A gearmotor of 62 kg drives a storage machine by chain and needs an adjustable base. Measure x outward and y rearward from a point below the middle of the gearbox width, on the machine's centre line.

- Gearbox: feet 180 mm wide and 206 mm long, centred at y = 268. M12 × 35 bolts at x = ±70, y = 183 and 353, through feet 23 mm thick.
- Four upright M16 bolts carry and adjust the base: x = -100 and 10, y = ±482.
- Two stiffening tubes, 50 mm wide and 874 mm long, are welded below at x = -100 and 10.
- The frame's corner tubes begin at x = 65, beyond y = ±420. Against them, at the height of the base, stand the end plates of the frame's cross beams: they begin at x = 45, beyond y = ±432.
- The chain pulls with 3.9 kN, of which up to 3.8 kN is upward, at x = 151. The line of that pull, carried down from the sprocket's rim, meets the base at y = 360.
- 60 a year.

The plate must be wide under the gearbox and narrow where it passes the end plates at the frame's corner tubes. The laser cuts that outline from 15 mm S235: 176 mm wide along its 1,044 mm length, ending at x = 41, with a bulge to x = 95 that carries the whole gearbox foot.

The chain pulls outside all four bolts, so the outer rear one takes most. With 3.8 kN upward, it sees 3.8 × 251 / 110 × 842 / 964 = 7.6 kN, before the gearmotor's weight is taken off. The tubes end 45 mm before the bolt, and there the plate bends alone: about 340 N m on half its width gives about 103 MPa.

The thickness also holds the gearbox threads. An M12 × 35 bolt enters 12 mm and stops inside the plate, which matters because one row lies at the edge of a tube. The holes for the M16 bolts are 17.5 mm, so the base slides when it is adjusted.

CAD program (CadQuery, mm):

```python
"""Bed plate."""

import cadquery as cq

DEPTH = 1140
POST_PROUD = 10
PANEL_DEPTH = 18
FACE_Y = DEPTH / 2 - POST_PROUD
SEAT_Y = FACE_Y - PANEL_DEPTH
BEAM = 80
MULLION = (80, 20)
BEAM_Y = SEAT_Y - MULLION[1] - BEAM / 2
MOTOR_X = 1075
MOTOR_Y = 268
GEARBOX_W = 180
GEARBOX_FEET = (140, 170)
BED_T = 15
BED_X, BED_RAILS = (940, 1116), (975, 1085)
SIDES = (1, -1)


def about(middle, width):
    return middle - width / 2, middle + width / 2


end, wide = BEAM_Y + BEAM / 2, MOTOR_X + GEARBOX_W / 2 + 5
near, far = about(MOTOR_Y, GEARBOX_FEET[1] + 60)
points = [(BED_X[0], -end), (BED_X[1], -end), (BED_X[1], near - 50), (wide, near), (wide, far), (BED_X[1], far + 50), (BED_X[1], end), (BED_X[0], end)]
points = [(x - MOTOR_X, y) for x, y in points]

result = (
    cq.Workplane("XY")
    .polyline(points)
    .close()
    .extrude(BED_T)
    .edges("|Z")
    .fillet(8)
    .faces(">Z")
    .workplane(origin=(0, 0, BED_T))
    .pushPoints([(x - MOTOR_X, s * BEAM_Y) for x in BED_RAILS for s in SIDES])
    .hole(17.5)
    .faces(">Z")
    .workplane(origin=(0, MOTOR_Y, BED_T))
    .rarray(*GEARBOX_FEET, 2, 2)
    .hole(12)
)
```
